A hook, or two gloved fingers once all is cold, use this part to move a 420 g insulating plug in and out of a furnace tube that runs at up to 1,100 °C. Take the plug's flat end face as datum. Two round fused-quartz seats, 12 mm across and 60 mm apart between centres, rise 2.5 mm from it, and the part stands on them. It must leave a clear opening of at least 40 by 25 mm over the face and reach no more than 65 mm from it. If the plug jams, the middle of the grip sees 200 N straight out or 100 N sideways. The shop makes 400 a year by hand and cannot bend glass tighter than 1.5 times its thickness on the centre line.

The seats are fused quartz, so the handle is too: it welds to them and expands with them. Solid 12 mm rod matches the seats and needs only two flame bends on a graphite jig, in one plane, before the feet are ground level.

The crossbar's centre line is 39.5 mm above the feet, which puts the top 48 mm from the face and leaves an opening of 48 by 36 mm. A taller handle would lengthen the lever. In the side push each leg carries 50 N × 39.5 mm = 1,975 N·mm, or 11.6 MPa, against about 48 MPa for sound quartz. The straight pull gives at most 17.7 MPa in the crossbar.

Both bends are 18 mm on the centre line, the shop's limit. That keeps the corners of the opening as square as they can be, with 24 mm of straight bar for the hook.

The model, in CadQuery:

```python
"""Handle. Squared U of solid rod with both ends on z = 0, the top of the seats, 2.5 mm above the plug's face."""

import cadquery as cq

FOOT_R = 2.5  # height of the seats above the plug's face
HANDLE_W = 72
HANDLE_H = 48
ROD_D = 12
BEND_R = 1.5 * ROD_D
LEG_PITCH = HANDLE_W - ROD_D
LEG_H = HANDLE_H - FOOT_R - ROD_D / 2
FEET_X = (-LEG_PITCH / 2, LEG_PITCH / 2)

left, right = FEET_X
path = (
    cq.Workplane("XZ")
    .moveTo(left, 0)
    .lineTo(left, LEG_H - BEND_R)
    .tangentArcPoint((left + BEND_R, LEG_H), relative=False)
    .lineTo(right - BEND_R, LEG_H)
    .tangentArcPoint((right, LEG_H - BEND_R), relative=False)
    .lineTo(right, 0)
)
handle = cq.Workplane("XY").moveTo(left, 0).circle(ROD_D / 2).sweep(path)

result = handle
```
